- 2,000 a year are needed of this upper shell for a benchtop pump. It covers mains electrics, and one hand lifts the whole 6 kg pump by it.
- Datum: x from the middle, y back from the front joint's foot, z up from the bench.
- Bezel in front: the joint starts at y 0, z 5 and leans back 6°. A lip on the bezel, 2.5 mm deep, tucks inside at x ±86.3 (±84.4 at its top) and up to z 181.8.
- Steel base: M4 threads in its side faces at y/z 20/18 and 256/18 (x ±88.9) and 257/127 (x ±87.8). Its rear panel stands at y 268 and ends at z 150.5.
- Fan and mains inlet sit in that panel, within x ±80. Spills from above must drip clear of them.
- Behind y 40, nothing inside rises above z 151.
- Limits: 210 mm wide and high.
- Wiped with water and ethanol; IP31.

The shell must carry 6 kg, shed spills and enclose mains parts. I mould it in flame-retardant ABS with 3 mm walls; at 2,000 a year I expect the mould to pay better than folding and painting sheet.

The handle is a recess in the top, so nothing stands up. Its front runs 22 mm under a lip at least 3.5 mm thick, with 16 mm of height for the fingers. Even as a plain cantilever loaded at its edge, the lip sees 59 x 22 / 165 = 8 MPa, which is low for ABS.

A recess would hold spilled liquid, so its floor falls by 1° and runs out at the rear. There an eave carries the water on, and its drip edge lies 12 to 14 mm behind the panel. A rib under the eave laps the panel's top edge by 4.5 mm.

Six countersunk holes take the screws into the base. The side walls lean by 0.6° for release.

CAD program (build123d, mm):

```python
"""Cover."""

from functools import cache
from math import radians, tan
from build123d import *

UP, DOWN = (Align.CENTER, Align.CENTER, Align.MIN), (Align.CENTER, Align.CENTER, Align.MAX)
CUT, SIDES = Mode.SUBTRACT, (-1, 1)
WALL = 3
DRAFT = 0.6
FOOT_H, TOP_Z, LEDGE_Z, BACK_Y = 5, 185, 154, 268
CASE_HALF = 92.5
BODY_HALF = 89.5
SEAM_LEAN = 6
CORNER_R = 12
WING = [(289, 48), (279, FOOT_H)]
GRIP_Y, GRIP_Z, GRIP_HALF = 66, 165.5, 40.5
GRIP_DEPTH = 22  # finger pocket under the top
EAVE_HALF, EAVE_OUT, EAVE_FALL, EAVE_Z = 80, 14, 3, 146  # over the rear panel
COVER_SCREWS = [(20, 18), (256, 18), (257, 127)]


def seam_y(z):
    return (z - FOOT_H) * tan(radians(SEAM_LEAN))


def flank(s, half, y, lean, taper):
    """A side plane that leans in towards the top. A positive taper widens the body towards the rear, a negative one narrows it."""
    return Plane((half, y, FOOT_H), z_dir=(s, -tan(radians(taper)), tan(radians(lean))))


COVER_SEATS = [Plane((s * (CASE_HALF - 0.1 - (z - FOOT_H) * tan(radians(DRAFT))), y, z), z_dir=(s, 0, 0)) for s in SIDES for y, z in COVER_SCREWS]


def flank_edges(body):
    """The edges round a body's two side faces, without those at the floor and at the rear."""
    faces, rear = body.faces().sort_by(Axis.X), body.bounding_box().max.Y
    return [e for f in (faces[0], faces[-1]) for e in f.edges() if e.center().Z > 12 and e.center().Y < rear - 14]


def case_block(profile, corner, radius, flanks, edge):
    """A side profile with one rounded corner, between two side planes."""
    with BuildPart() as block:
        with BuildSketch(Plane.YZ) as side:
            Polygon(*profile, align=None)
            fillet(side.vertices().sort_by_distance(profile[corner])[0], radius)
        extrude(amount=100, both=True)
        for plane in flanks:
            split(bisect_by=plane, keep=Keep.BOTTOM)
        if edge:
            fillet(flank_edges(block.part), edge)
    return block.part


@cache
def cover_body(i, wing=tuple(WING)):
    """The cover's outside (i = 0) or its room (i = WALL), which is open in front, below and behind."""
    low, ledge, top = FOOT_H - i, LEDGE_Z - i, TOP_Z - i
    rear = [(300, low), (300, ledge)] if i else [*wing[::-1], (BACK_Y, ledge)]
    panels = [(seam_y(ledge) + 3 + i, ledge), (seam_y(low) + 3 + i, low), *rear]
    hood = [(241 - 0.6 * i, top), (seam_y(top) - i, top), (seam_y(low) - i, low), (260 - i, low), (258 - i, LEDGE_Z - 4)]
    with BuildPart() as body:
        add(case_block(panels, 0, CORNER_R - i, [flank(s, s * (CASE_HALF - i), 0, DRAFT, 0) for s in SIDES], 0 if i else 2))
        with BuildPart() as upper:
            add(case_block(hood, 0, 9 - i, [flank(s, s * (BODY_HALF - i), 20, DRAFT, -DRAFT) for s in SIDES], 0))
            if not i:
                fillet([e for e in flank_edges(upper.part) if e.center().Z > LEDGE_Z], 2)
    return body.part


@cache
def grip_channel(grow):
    """The carrying recess: it widens and falls to the rear, so that spills run off."""
    with BuildPart() as channel:
        with BuildSketch(Plane.XZ.offset(GRIP_DEPTH + grow - GRIP_Y)) as section:
            with Locations((0, GRIP_Z - grow)):
                Polygon(*[(s * (GRIP_HALF + grow + dx), z) for s, dx, z in ((-1, 0, 0), (1, 0, 0), (1, 3, 26), (-1, 3, 26))], align=None)
            fillet(section.vertices().group_by(Axis.Y)[0], 2 + grow)
        extrude(amount=-220, taper=-1)
        if not grow:  # the lip that the fingers lift by
            with BuildSketch(Plane((0, GRIP_Y, TOP_Z - 3.5)).rotated((1, 0, 0))):
                with Locations((0, -10)):
                    Rectangle(110, 36)
                RectangleRounded(2 * GRIP_HALF + 8.6, 30, 7, align=(Align.CENTER, Align.MIN), mode=CUT)
            extrude(amount=12, dir=(0, -0.1, 1), mode=CUT)
    return channel.part


def screw_sink():
    with BuildPart() as sink:
        Cylinder(4.2, 3, align=UP)
        Cone(2.2, 4.2, 2, align=DOWN)
        Cylinder(2.2, WALL, align=DOWN)
    return sink.part


def eave():
    """It laps the rear panel's top edge, and lets spills drip off well behind the sockets and the fan."""
    drop = EAVE_Z - LEDGE_Z
    with BuildPart() as roof:
        with BuildSketch(Plane.YZ), Locations((BACK_Y, LEDGE_Z)):
            Polygon((-1, 0), (0, 0), (EAVE_OUT, -EAVE_FALL), (EAVE_OUT + 0.1, drop), (EAVE_OUT - 2, drop), (EAVE_OUT - 2.2, -EAVE_FALL - 2.4), (0, -WALL), (-1, -WALL), align=None)
        extrude(amount=EAVE_HALF + 8, both=True)
        for s in SIDES:
            split(bisect_by=Plane((s * EAVE_HALF, BACK_Y + EAVE_OUT, LEDGE_Z), z_dir=(s, 0.4, 0.03)), keep=Keep.BOTTOM)
        with BuildSketch(Plane.XY.offset(EAVE_Z)), Locations((0, BACK_Y + 1.4)):
            Rectangle(2 * EAVE_HALF + 8, 1.6)
        extrude(amount=-drop - 2, taper=-1)
    return roof.part


with BuildPart() as cover:
    add(cover_body(0))
    with BuildPart(mode=CUT):
        add(cover_body(WALL))
        add(grip_channel(WALL), mode=CUT)
    add(grip_channel(0), mode=CUT)
    top = cover.faces().filter_by(Plane.XY).sort_by(Axis.Z)[-1]
    fillet([e for e in top.edges() if abs(e.center().X) < GRIP_HALF + 10 and e.center().Y > GRIP_Y - 5], 1.2)
    add(eave())
    with Locations(*COVER_SEATS):
        add(screw_sink(), mode=CUT)

result = cover.part
```
